Pigeonholes in a writing desk need a decorative head that softens their square upper corners without getting in the way of letters.

1. Each opening is 121 mm wide between uprights, under a flat top board. Three are 122 mm high and one is 204 mm; one pattern must do for all.
2. The face lies flush with the uprights' front edges.
3. In the lower openings, C6 envelopes, 114 mm wide, must stack flat to at least 90 mm.
4. Over the middle 60 mm, fingers need at least 105 mm of height.
5. It carries no load, but hands and letters brush against it daily.

Four go into each desk, so 240 are made a year.

Since it only has to look right and survive a brushing hand, the valance is a maple strip, 121 × 20 × 5, sawn and then routed in one pass round its arch. The pale wood makes the small shape readable in a dark opening. It is varnished, and glued under the top board along its whole length.

The middle band is 6 high over a width of 73, which leaves 116 for fingers in the lower openings. At each side it drops through a 3 mm step and a cove of 17 radius to an ear 20 high. Envelopes can still stack to 102 beneath the ears.

Each ear is 7 wide at its tip, so that it doesn't end in a fragile point. The inside corner at each step has a 2 mm radius, which a 4 mm cutter can follow.

The part in CadQuery (millimetres):

```python
"""Valance. Over the three low pigeonholes and the 204 high one."""

import cadquery as cq

CORNER = 2
HOLE_W = 121
ARCH_T, ARCH_STEP = 5, 3
VALANCE = (20, 6, 7, 24)


def arch(width, height, band, ear, reach):
    """A band that drops at each end through a step and a cove to an ear."""
    half = width / 2
    step, tip = (half - reach, -band - ARCH_STEP), (half - ear, -height)
    return (
        cq.Workplane("XY")
        .moveTo(0, -band)
        .lineTo(half - reach - CORNER, -band)
        .radiusArc((half - reach, -band - CORNER), CORNER)
        .lineTo(*step)
        .radiusArc(tip, reach - ear)
        .lineTo(half, -height)
        .lineTo(half, 0)
        .lineTo(0, 0)
        .mirrorY()
        .extrude(-ARCH_T)
    )


result = arch(HOLE_W, *VALANCE)
```
